Close the ends of a long, hollow steel plate that vibrates fresh concrete at 50 Hz. Seen from the end, with the rear lower corner as datum, the hollow section is 200 mm deep and 40 mm high, in 2 mm sheet. Its sole is flat for 162 mm, then rises forward at 45° almost to the top, which presses concrete under the sole. The rear upper edge has a 5 mm outside radius. The section is 1,996 mm long, and the finished plate must measure 2,000 mm. Water must stay out of the hollow. A 5 mm vent in its top lets hot air escape while the ends are welded; the vibrator's pad covers it later. 400 ends are closed each year.

Each end has 2 mm to fill, so the cap is a flat piece of 2 mm S235 sheet, the same gauge as the section it is welded to. It is laser cut, with no bending, and powder coated with the plate. A weld all round keeps water out.

It does not follow the 45° rise. The cap keeps the full 200 × 40 mm outline, so it also covers the wedge below the sloping front. There it acts as a cheek: concrete being pressed under the sole cannot slip out sideways.

The front lower corner is rounded to 12 mm, so that it does not dig in. The rear upper corner has a 5 mm radius to match the bent sheet, and the other two are just broken at 1 mm.

The model, in FreeCAD:

```python
"""Plate cap. x points forward and y up; the origin is at mid-thickness on the lower edge, 100 mm forward of the rear lower corner."""

import FreeCAD as App
import Part
from FreeCAD import Vector

STRAP = 2
PLATE_W = 200
PLATE_H = 40
PLATE_WALL = 2
PLATE_BEND = 3

half = PLATE_W / 2
cap = Part.makeBox(PLATE_W, PLATE_H, STRAP, Vector(-half, 0, -STRAP / 2))

# a point's third number is its corner radius
points = [(-half, PLATE_H, PLATE_WALL + PLATE_BEND), (-half, 0, 1), (half, 0, 12), (half, PLATE_H, 1)]
for u, v, radius in points:
    corner = [e for e in cap.Edges if e.CenterOfMass.distanceToPoint(Vector(u, v, 0)) < 1e-4]
    cap = cap.makeFillet(radius, corner)

result = cap
Part.show(result)
```
